A drone's nose and tail arms fold down for transport. You have the half of the joint that sits on the arm.

Datum: tube axis in the hinge pin's plane; x toward the body, y toward the pin, mm. The arm's carbon tube, 50 outside and 46 inside, ends at x = −26; a ring round it has five holes for M4 screws at x = −36. The body's half has an eye 25.8 thick on an 8 mm pin at y = 43, turns 105°, and fills y > 0 from x = 0 to 42. Its own carbon tube, 50 outside, lies on the same axis in full round and ends at x = 8; a rubber bush in that end, no wider than the tube, stands out to x = 3. A locking sleeve with a 4° cone, 66 diameter at x = 10 and narrowing toward +x, grips both halves up to x = 42. Brake washers press on faces at z = ±25, on an M6 bolt at (−15.7, 37.9). A loom of 20 x 13 runs through in a bush of 38 outside.

Rotor thrust peaks at 715 N, at x = −546. 200 a year, for outdoor use.

Thrust bends the joint with 715 N x 0.546 m = 390 N m. I mill the fork from 7075-T6 in three set-ups, turn its cone, and hard anodise it against wear from sleeve and brake.

A plug of 45.8 mm goes 60 mm into the tube, with a 0.1 mm glue line. Its 38 mm bore takes the loom's bush. At its shoulder, 372 N m over 4,962 mm³ gives 75 MPa. Five M4 threads meet the ring's screws, which clock the tube and back up the bond.

The ears are 26 mm apart, 0.2 mm more than the eye, and 12 mm thick each, which puts their outer faces at ±25 for the brake. If the pin took the whole moment against the far rim, 76 mm away, it would press with 5.1 kN, or 27 MPa in the ears. Both are reamed in line.

On the side away from the pin, a half shell runs out to x = 42 with the sleeve's cone on it.

The part in FreeCAD (millimetres):

```python
"""Centre fork."""

import math
import FreeCAD as App
import Part
from FreeCAD import Vector

CLEAR = {3: 3.4, 4: 4.5, 5: 5.5, 6: 6.6, 8: 9}


def sin(degrees):
    return math.sin(math.radians(degrees))


def cos(degrees):
    return math.cos(math.radians(degrees))


def tan(degrees):
    return math.tan(math.radians(degrees))


TUBE_D, TUBE_BORE = 50, 46
BOND = 0.1  # epoxy line round a carbon tube
TUBE_SEAT, TUBE_PLUG = TUBE_D + 2 * BOND, TUBE_BORE - 2 * BOND
RADIAL_SCREWS = 5
BARREL_D = 66
SHORT_BARREL_L = 26
PLUG_L, PLUG_BORE = 60, 38  # of the centre fork, inside its tube
FERRULE_SCREWS_AT = 10
PIN_D = 8
PIN_Y = 43
EAR_R = 9
EAR_SPAN = 50
EAR_GAP = 26
EAR_EDGE = 6
ROOT_R = 8.5
CONE_FROM = 10
CONE_ANGLE = 4
LOCK_L = 42
BRAKE_R = 16.5
BRAKE_ANGLE = 198
BRAKE_EAR_BACK = 24
RIM = 0.8  # chamfer on the plug's end and the bore's rim


def slab(xs, ys, zs):
    """A block between three pairs of planes."""
    size = [abs(b - a) for a, b in (xs, ys, zs)]
    return Part.makeBox(*size, Vector(min(xs), min(ys), min(zs)))


def barrel_angles():
    return [(k + 0.5) * 360 / RADIAL_SCREWS for k in range(RADIAL_SCREWS)]


def lug_section(shell, width, height, blend):
    """Seen along the tube: a lug toward the pin, blended into the shell at its roots."""
    reach = shell / 2 + blend
    z = width / 2 + blend
    centre = Vector(0, math.sqrt(reach ** 2 - z ** 2), z)
    on_shell = centre * (shell / 2 / reach)
    on_lug = Vector(0, centre.y, width / 2)
    toward = (on_shell - centre) + (on_lug - centre)
    middle = centre + toward * (blend / toward.Length)
    corner = Vector(0, height, width / 2)
    inside = Vector(0, (shell + PLUG_BORE) / 4, 0)  # within the barrel's wall

    def other(p):
        return Vector(p.x, p.y, -p.z)

    edges = [
        Part.Arc(on_shell, middle, on_lug).toShape(),
        Part.makeLine(on_lug, corner),
        Part.makeLine(corner, other(corner)),
        Part.makeLine(other(corner), other(on_lug)),
        Part.Arc(other(on_lug), other(middle), other(on_shell)).toShape(),
        Part.makeLine(other(on_shell), inside),
        Part.makeLine(inside, on_shell),
    ]
    return Part.Face(Part.Wire(edges))


def cone_d(x):
    """Diameter of the lock's cone."""
    return BARREL_D - 2 * (x - CONE_FROM) * tan(CONE_ANGLE)


def turned(profile):
    """Revolves (x, diameter) points about the x axis."""
    points = [Vector(x, d / 2, 0) for x, d in profile]
    face = Part.Face(Part.makePolygon(points + points[:1]))
    return face.revolve(Vector(0, 0, 0), Vector(1, 0, 0), 360)


def shell_profile():
    """The fork's half shell as (x, diameter), from its tip."""
    return [(LOCK_L, cone_d(LOCK_L) - 1.5), (LOCK_L - 0.8, cone_d(LOCK_L - 0.8)), (CONE_FROM, BARREL_D)]


def plug_holes():
    """Five screws through ferrule and tube clock the centre fork's plug and back up its bond."""
    start = Vector(-SHORT_BARREL_L - FERRULE_SCREWS_AT, 0, 0)
    return [Part.makeCylinder(4 / 2, TUBE_D / 2, start, Vector(0, cos(a), sin(a))) for a in barrel_angles()]


def round_pin(radius, angle):
    return radius * cos(angle), PIN_Y + radius * sin(angle)


BRAKE_AT = round_pin(BRAKE_R, BRAKE_ANGLE)

# Barrel, plug and shell, with the shell's upper half cut away
plug_end = -SHORT_BARREL_L - PLUG_L
fork = turned([
    *shell_profile(),
    (-SHORT_BARREL_L, BARREL_D),
    (-SHORT_BARREL_L, TUBE_PLUG),
    (plug_end + RIM, TUBE_PLUG),
    (plug_end, TUBE_PLUG - 2 * RIM),
    (plug_end, PLUG_BORE + 2 * RIM),
    (plug_end + RIM, PLUG_BORE),
    (-RIM, PLUG_BORE),
    (0, PLUG_BORE + 2 * RIM),
    (0, TUBE_SEAT),
    (LOCK_L, TUBE_SEAT),
])
fork = fork.cut(slab((0, 2 * LOCK_L), (0, BARREL_D), (-BARREL_D, BARREL_D)))

# Two ears round the pin
lug = lug_section(BARREL_D, EAR_SPAN, PIN_Y + EAR_R, ROOT_R).extrude(Vector(-BRAKE_EAR_BACK, 0, 0))
lug = lug.fuse(slab((0, EAR_R), (PIN_Y - EAR_R, PIN_Y + EAR_R), (-EAR_SPAN / 2, EAR_SPAN / 2))).removeSplitter()
corners = [
    e for e in lug.Edges
    if e.BoundBox.ZLength > EAR_SPAN - 0.1
    and e.CenterOfMass.y > PIN_Y - EAR_R - 0.1
    and (e.CenterOfMass.y > PIN_Y or e.CenterOfMass.x > EAR_R / 2)
]
lug = lug.makeFillet(EAR_EDGE, corners)
fork = fork.fuse(lug).removeSplitter()
fork = fork.cut(slab((-BRAKE_EAR_BACK, EAR_R), (BARREL_D / 2, PIN_Y + EAR_R), (-EAR_GAP / 2, EAR_GAP / 2)))

# Pin, brake bolt and plug screws
pin_hole = Part.makeCylinder(PIN_D / 2, EAR_SPAN, Vector(0, PIN_Y, -EAR_SPAN / 2))
brake_bolt_hole = Part.makeCylinder(CLEAR[6] / 2, EAR_SPAN, Vector(*BRAKE_AT, -EAR_SPAN / 2))
for hole in [pin_hole, brake_bolt_hole] + plug_holes():
    fork = fork.cut(hole)

result = fork
Part.show(result)
```
